One a gripper, 100 a year: the finger that the servo turns, and which turns its partner. Datum: the servo's output axis and the finger's back face.

The servo's horn lies behind that face. It has a 7 mm hub and a single arm, 4 wide, 1.5 thick, reaching 11 from the axis. The cradle is 2.2 behind the face. An M2 screw enters the output from the front; its head must seat 3.2 from the back face.

The partner turns on an axis 10 mm away, equally and the other way. Its gear has 12 teeth, 20° pressure angle, and is 6 wide from the back face.

The fingers grip parts 8 to 15 mm wide, about 29 mm below the axes, and open past 120°. Each jaw gets a rubber pad, 16 × 7 × 1.5. At rated torque a jaw presses 0.85 N; stalled, 2.6 N, with 15 N of turning force between the gears. Pupils will drop things on it.

Equal and opposite motion at 10 mm centres asks for the partner's gear again: 12 teeth, module 0.833. They are part of the finger's 8 mm hub and thinned by 0.1, so that sintered flanks don't bind. Stalled, 15 N at the tip of a tooth 6 wide and 1.1 thick at its root bends it at about 18 MPa, which PA12 carries.

From the hub the finger steps 7 mm outward, then runs down as a jaw 8 wide that leans 3°. With both pads on, the jaws are parallel on a part 11.6 wide, the middle of the range, and lean less than 5° at either end.

A fork 1.5 deep on the back grips the horn's arm with 0.1 clearance and takes the torque, so the screw only holds the finger on. Its head sits in a counterbore.

Three 6 mm holes lighten the jaw. The 1 mm left on each side sees about 1 MPa. Sintering makes teeth, fork and jaw in one piece, and the nylon gives when it is knocked.

The model, in FreeCAD:

```python
"""Drive finger."""

import math
import FreeCAD as App
import Part
from FreeCAD import Vector

M2_CLEAR = 2.3
FINGER_W = 7.6
FINGER_T = 8
FINGER_HOLE = 6
FINGER_HOLES = 3
KNUCKLE, JAW_LEAN = (-7, 13.3), 3  # first hole, from the pivot; lean of the jaw
FINGER_PITCH = 10  # between the pivots
FINGER_TEETH, FINGER_GEAR_W, FINGER_ADDENDUM, FINGER_BACKLASH = 12, 6, 0.75, 0.1  # contact ratio 1.3, and 1.2 with the partner's play on its pivot
FINGER_MODULE = FINGER_PITCH / FINGER_TEETH
FINGER_HUB_D = 8
STUD_D = 4.4
ARM_HUB_D, ARM_L, ARM_W, ARM_T, ARM_GAP = 7, 9, 4, 1.5, 0.1  # the finger's horn


def polar(r, angle):
    return Vector(r * math.cos(math.radians(angle)), r * math.sin(math.radians(angle)), 0)


def involute_flanks(module, teeth, shift, thinning, root_r, tip_r, turn=0):
    """For each tooth, the points of its rising and its falling flank; the first tooth points along the angle turn."""
    pressure = math.radians(20)
    base_r = module * teeth / 2 * math.cos(pressure)
    at_base = (math.pi / 2 + 2 * shift * math.tan(pressure) - thinning / module) / teeth + math.tan(pressure) - pressure
    start = max(root_r, base_r)
    radii = [root_r] * (root_r < start) + [start + (tip_r - start) * k / 3 for k in range(4)]
    rolls = [math.acos(min(base_r / r, 1)) for r in radii]
    halves = [math.degrees(at_base - math.tan(a) + a) for a in rolls]
    middles = [turn + 360 * k / teeth for k in range(teeth)]
    return [([polar(r, m - h) for r, h in zip(radii, halves)], [polar(r, m + h) for r, h in zip(radii, halves)][::-1]) for m in middles]


def spline(points):
    curve = Part.BSplineCurve()
    curve.interpolate(points)
    return curve.toShape()


def arc_round_pivot(start, end):
    middle = (start + end).normalize() * start.Length
    return Part.Arc(start, middle, end).toShape()


def gear_face(flanks):
    teeth = []
    for (rise, fall), (following, _) in zip(flanks, flanks[1:] + flanks[:1]):
        teeth += [
            spline(rise),
            arc_round_pivot(rise[-1], fall[0]),
            spline(fall),
            arc_round_pivot(fall[-1], following[0]),
        ]
    return Part.Face(Part.Wire(teeth))


NECK_ANGLE = math.degrees(math.atan2(KNUCKLE[1], KNUCKLE[0]))
JAW_SPOTS = [Vector(*KNUCKLE, 0) + polar(k * FINGER_T, 90 + JAW_LEAN) for k in range(FINGER_HOLES)]


def finger(tooth_angle):
    """x toward the other finger, y down, z outward from the cradle."""
    r, hub = FINGER_T / 2, FINGER_HUB_D / 2
    across = polar(r, JAW_LEAN)
    knuckle, tip = JAW_SPOTS[0], JAW_SPOTS[-1]
    neck = NECK_ANGLE + 90
    outline = Part.Wire([
        Part.LineSegment(polar(hub, neck), knuckle - across).toShape(),
        Part.LineSegment(knuckle - across, tip - across).toShape(),
        Part.Arc(tip - across, tip + polar(r, 90 + JAW_LEAN), tip + across).toShape(),
        Part.LineSegment(tip + across, knuckle + across).toShape(),
        Part.LineSegment(knuckle + across, polar(hub, neck - 180)).toShape(),
        Part.Arc(polar(hub, neck - 180), polar(hub, neck + 90), polar(hub, neck)).toShape(),
    ])
    body = Part.Face(outline).extrude(Vector(0, 0, FINGER_W))
    for spot in JAW_SPOTS:
        body = body.cut(Part.makeCylinder(FINGER_HOLE / 2, FINGER_W, spot))
    pitch_r = FINGER_PITCH / 2
    flanks = involute_flanks(FINGER_MODULE, FINGER_TEETH, 0, FINGER_BACKLASH, hub - 0.1, pitch_r + FINGER_ADDENDUM, tooth_angle)
    gear = gear_face(flanks).extrude(Vector(0, 0, FINGER_GEAR_W))
    return body.fuse(gear).removeSplitter()


FINGER_SCREW_Z = 3.2  # seat of the screw into the servo's output


def horn_arm(grow=0):
    width = ARM_W + 2 * grow
    bottom = Vector(0, 0, -ARM_T)
    hub = Part.makeCylinder(ARM_HUB_D / 2 + grow, ARM_T, bottom)
    arm = Part.makeBox(ARM_L, width, ARM_T, Vector(0, -width / 2, -ARM_T))
    end = Part.makeCylinder(width / 2, ARM_T, Vector(ARM_L, 0, -ARM_T))
    return hub.multiFuse([arm, end]).removeSplitter()


# fork round the horn's arm
fork = Part.makeBox(ARM_L - 1, FINGER_T - 1, ARM_T, Vector((ARM_L - 1) / 2, -(FINGER_T - 1) / 2, -ARM_T))
fork = fork.cut(horn_arm(ARM_GAP))
fork = fork.rotated(Vector(0, 0, 0), Vector(0, 0, 1), NECK_ANGLE)
part = finger(0).fuse(fork).removeSplitter()

part = part.cut(Part.makeCylinder(M2_CLEAR / 2, FINGER_W))
part = part.cut(Part.makeCylinder(STUD_D / 2, FINGER_W - FINGER_SCREW_Z, Vector(0, 0, FINGER_SCREW_Z)))

result = part
Part.show(result)
```
